If a robot's elbow drive runs past its range, a lug on the arm strikes a rubber-like buffer. This pin carries the buffer. Distances are from the mouth of its hole in the aluminium elbow casting.

- Hole: 19 mm bore, 37 mm deep, then an M16 thread for another 23 mm.
- Buffer: a polyurethane sleeve, 25 mm outside, with at least 6 mm of wall; it slips on from the front.
- The lug bears from 3 to 23 mm out.
- Stalled drive: 4.4 kN sideways, held without permanent bending.
- In an impact at full speed the pin may be lost, the casting may not.
- Replaced from outside with a hand key.
- 300 a year.

The pin has to be strong enough for the stall, yet the first thing to give in a crash. So it has a thick shank and a slim nose.

The nose is 11 mm wide and 23 mm long, which leaves the sleeve 7 mm of wall. The stalled drive acts 13 mm out: 4.4 kN × 13 mm = 57 N m, about 440 MPa. Tempered 42CrMo4 yields near 750 MPa, so the nose holds, and in a harder blow it bends.

The plain shank fills the 19 mm bore over 36 of its 37 mm and spreads the load along the aluminium. The M16 thread behind it only holds the pin in, and a relief groove 4 mm long lets the shank's shoulder seat. The step down to the nose is coned over its last millimetre, just inside the bore.

A 6 mm hexagon socket in the nose's end takes the key. The pin is turned from tempered bar, broached and blackened.

CAD program (CadQuery, mm):

```python
"""Elbow pin. z points out of the hole; z = 0 is the shank's shoulder on the bore's floor, so the hole's mouth lies at z = 37."""

import math

import cadquery as cq

PLAY = 0.04  # off a spigot's diameter
# the nose stands out and carries the sleeve
d, length, nose_d, nose_l, key = 19, 60, 11, 23, 6  # bears the stalled drive; a runaway bends its slim nose, which spares both castings
PIN_THREAD, PIN_REACH, PIN_RELIEF = 16, 20, (13, 4)

PIN_SOCKET, PIN_HOLE = 0.9, 1.2  # depths of the hexagon and of the hole under it, in widths of the key

r, nose, thread, root = (d - PLAY) / 2, (nose_d - PLAY) / 2, PIN_THREAD / 2, length - nose_l
pin_profile = [
    (0, -PIN_REACH),
    (thread - 1.5, -PIN_REACH),
    (thread, 1.5 - PIN_REACH),
    (thread, 0),
    (r - 0.3, 0),
    (r, 0.3),
    (r, root - 1),
    (nose + 1, root - 1),
    (nose, root),
    (nose, length - 1),
    (nose - 1, length),
    (0, length),
]

relief = cq.Workplane("XY").circle(d / 2).circle(PIN_RELIEF[0] / 2).extrude(-PIN_RELIEF[1])

result = (
    cq.Workplane("XZ")
    .polyline(pin_profile)
    .close()
    .revolve(360, (0, 0), (0, 1))
    .cut(relief)
    .faces(">Z")
    .workplane(origin=(0, 0, length))
    .hole(key, PIN_HOLE * key)
    .faces(">Z")
    .workplane(origin=(0, 0, length))
    .polygon(6, (key + 0.1) / math.cos(math.pi / 6))
    .cutBlind(-PIN_SOCKET * key)
)
```
